- Sits on the back of the thumb's first segment, carries the hinge of a thumb extension, and takes the pull of an elastic loop toward the wrist.
- Datum: the hinge axis; z toward the thumb's tip, -y the back.
- The thumb here is 20.8 mm thick, its centre at y = 1.8. The joint behind is at z = -32.
- Between its arms turn two ears, 24.5 mm apart outside, rounded to a 3.6 mm radius about the hinge. They swing 0 to 55°.
- Two pins come from inside. Their 2.2 mm tails are to be fixed here, flush outside.
- A 1.4 mm cord comes from the wrist, crosses the saddle's back and returns. It must not chafe.
- Loads: a 10 N tug on the cord; 5 N sideways on the extension, 149 mm ahead of the hinge.
- The index finger works close beside it.
- Against bare skin for an hour. Five a year.

What is asked for is a band over the thumb with two slim arms. It is printed in PETG and tumbled, since the band lies on the skin.

The band runs from z = -17 to -6.5. Its inside is round like the thumb and opens by 0.5 mm at the rear mouth, and the edges there have a 0.7 mm radius.

The arms are 1.6 mm thick and 24.9 mm apart, 0.2 mm clear of each ear. Behind the ears they thicken inward by 1 mm, and they meet the band with a 4.5 mm radius. Sideways load gives 5 x 149 / 26.5 = 28 N along each arm. Beside the pin's hole, on 6.3 mm², that is 4.5 MPa; the bending on top of it is to be tested. The holes are countersunk, so the tails can be heat-staked flush.

The cord runs through a 2.2 mm eye at each rear corner, rounded at both mouths. Each cheek leans in by 1.5 mm toward the rear, which leaves the index finger more room.

The model, in build123d:

```python
"""Thumb saddle."""

import math
from collections import namedtuple
from build123d import *

Size = namedtuple("Size", "wide deep shell saddle bore bore_deep pulp")
THUMB = Size(wide=22, deep=17, shell=39, saddle=17, bore=18.5, bore_deep=15.5, pulp=8)
PLAY = 0.3  # between printed faces that run on each other
CORE_WALL = 1.2  # of the thimble, the extension's socket for the thumb's tip
SHELL_WALL = 1.5
HINGE_UP = 1.8  # hinge above the finger's centre line
EAR = 3.6
PIVOT_TAIL = 2.2
PIVOT_STAKE = 3.4
PIVOT_PLAY, TAIL_PLAY = 0.2, 0.1
SADDLE_WALL = 1.6
SADDLE_NARROW, SADDLE_LEAN_AT = 1.5, 6  # each cheek leans in by this much, from so far behind the hinge, toward the thumb and away from the index finger
BAND_FRONT, CHEEK_DOWN, CHEEK_LONG, CHEEK_UP = 6.5, 6, 6, 3.2  # the cheeks are flat from this far below the hinge to this far above
ARM_END, ARMPIT_ROUND = 3.2, 4.5
ARM_ROOT, ARM_ROOT_ROUND, ARM_ROOT_EASE = 1, 2.5, 1.5  # behind the ear each arm thickens inward by this much, in a hollow and a crest of these radii
BAND_HUG = 0.5  # at the rear the band's inside is round, like the finger, down to this far above the hinge
BAND_FLARE, BAND_FLARE_LONG, BAND_ROUND = 0.5, 3.5, 0.7  # its rear mouth opens away from the skin, and no edge there is square
FLANGE, FLANGE_HIGH = 1.6, 0.6
EYE, EYE_LUG, EYE_IN, EYE_UP, EYE_ROUND = 2.2, 4.8, 2.1, 0.8, 0.7


def thimble_half(size):
    return size.bore / 2 + CORE_WALL


def shell_halves(size):
    """Half the width between the extension's two ears, and over them."""
    inner = thimble_half(size) + PLAY
    return inner, inner + SHELL_WALL


def saddle_sizes(size):
    """Half the width outside, and the height of the band's back above the hinge."""
    return shell_halves(size)[1] + PIVOT_PLAY + SADDLE_WALL, thimble_half(size) - HINGE_UP + SADDLE_WALL


def eye_place(size):
    half, high = saddle_sizes(size)
    return half - SADDLE_NARROW - EYE_IN, -high - EYE_UP


def arch(half, high, radius, foot):
    """A section with a flat back and round shoulders, down to y = foot."""
    with BuildSketch(mode=Mode.PRIVATE) as section:
        with Locations((0, -high)):
            Rectangle(2 * half, high + foot, align=(Align.CENTER, Align.MIN))
        fillet(section.vertices().group_by(Axis.Y)[0], radius)
    return section.sketch


def saddle_body(size, rows, ruled):
    """A round-backed body through rows of z, each cheek's lean, the height of its upright flank, and its depth under the saddle's outside."""
    half, high = saddle_sizes(size)
    with BuildPart(mode=Mode.PRIVATE) as body:
        for z, narrow, flank, under in rows:
            with BuildSketch(Plane.XY.offset(z)):
                add(arch(half - narrow - under, high - under, high - flank - under, CHEEK_DOWN + 1))
        loft(ruled=ruled)
    return body.part


def arm_tangent(corner, turn):
    """Where the line from a corner of the side view touches the arm's round end."""
    corner = Vector(corner)
    return (corner.normalized() * ARM_END).rotate(Axis.Z, turn * math.degrees(math.acos(ARM_END / corner.length)))


size = THUMB

half, high = saddle_sizes(size)
rear, ears = -size.saddle, -EAR - PLAY
cheek, armpit = (CHEEK_DOWN, rear + CHEEK_LONG), (-ARM_END - 1, -BAND_FRONT)
# The finger's room flares at the rear, is round under the band, and wide enough for the ears between the arms
band = [(rear, SADDLE_NARROW, BAND_HUG, SADDLE_WALL - BAND_FLARE), (rear + BAND_FLARE_LONG, SADDLE_NARROW * (1 - BAND_FLARE_LONG / (ears - rear)), BAND_HUG, SADDLE_WALL)]
with BuildPart(mode=Mode.PRIVATE) as hollow:
    add(saddle_body(size, band + [(z, ARM_ROOT, CHEEK_UP, SADDLE_WALL) for z in (ears, ears / 2, 0, ARM_END / 2, ARM_END + 1)], ruled=False))
    with BuildSketch(Plane.XZ.offset(high + 1)):
        with Locations((0, ears - ARM_ROOT_ROUND)):
            RectangleRounded(2 * (half - SADDLE_WALL), size.shell, ARM_ROOT_ROUND, align=(Align.CENTER, Align.MIN))
    extrude(amount=-high - CHEEK_DOWN - 2)
    fillet(hollow.edges(Select.NEW).filter_by(lambda e: e.center().Y < CHEEK_DOWN), ARM_ROOT_EASE)
room = hollow.part
with BuildPart() as part:
    add(saddle_body(size, [(rear, SADDLE_NARROW, CHEEK_UP, 0), (-SADDLE_LEAN_AT, 0, CHEEK_UP, 0), (ARM_END + 1, 0, CHEEK_UP, 0)], ruled=True))
    # Side view: the band, and a cheek that narrows to the arm
    with BuildSketch(Plane.YZ) as side:
        with BuildLine():
            Polyline(arm_tangent(cheek, 1), cheek, (CHEEK_DOWN, rear), (-high - 1, rear), (-high - 1, -BAND_FRONT), armpit, arm_tangent(armpit, -1))
            ThreePointArc(arm_tangent(armpit, -1), (0, ARM_END), arm_tangent(cheek, 1))
        make_face()
        for corner, radius in ((armpit, ARMPIT_ROUND), (cheek, 3), ((CHEEK_DOWN, rear), 2)):
            fillet(side.vertices().sort_by_distance((*corner, 0))[0], radius)
    extrude(amount=half + 1, both=True, mode=Mode.INTERSECT)
    # Rear flange with an eye for the cord at each corner, rounded at both mouths
    x, y = eye_place(size)
    with BuildSketch(Plane.XY.offset(-size.saddle)):
        with Locations((0, y - FLANGE_HIGH)):
            Rectangle(2 * x, high, align=(Align.CENTER, Align.MIN))
        with Locations((x, y), (-x, y)):
            Circle(EYE_LUG / 2)
            Rectangle(EYE_LUG, high, align=(Align.CENTER, Align.MIN))
            Circle(EYE / 2, mode=Mode.SUBTRACT)
    extrude(amount=FLANGE)
    fillet(part.edges().filter_by(GeomType.CIRCLE).filter_by(lambda e: abs(e.radius - EYE / 2) < 0.01), EYE_ROUND)
    # The room's edges are rounded all round
    outside = part.part.shell()
    add(room, mode=Mode.SUBTRACT)
    fillet([e for e in part.edges() if all(body.distance_to(e @ share) < 0.01 for body in (outside, room) for share in (0.3, 0.7))], BAND_ROUND)
    # Countersunk holes, in which the hinge pins are staked
    with Locations(Plane.YZ.offset(half), Plane.ZY.offset(half)):
        CounterSinkHole((PIVOT_TAIL + TAIL_PLAY) / 2, PIVOT_STAKE / 2, 2 * SADDLE_WALL, 90)

result = part.part
```
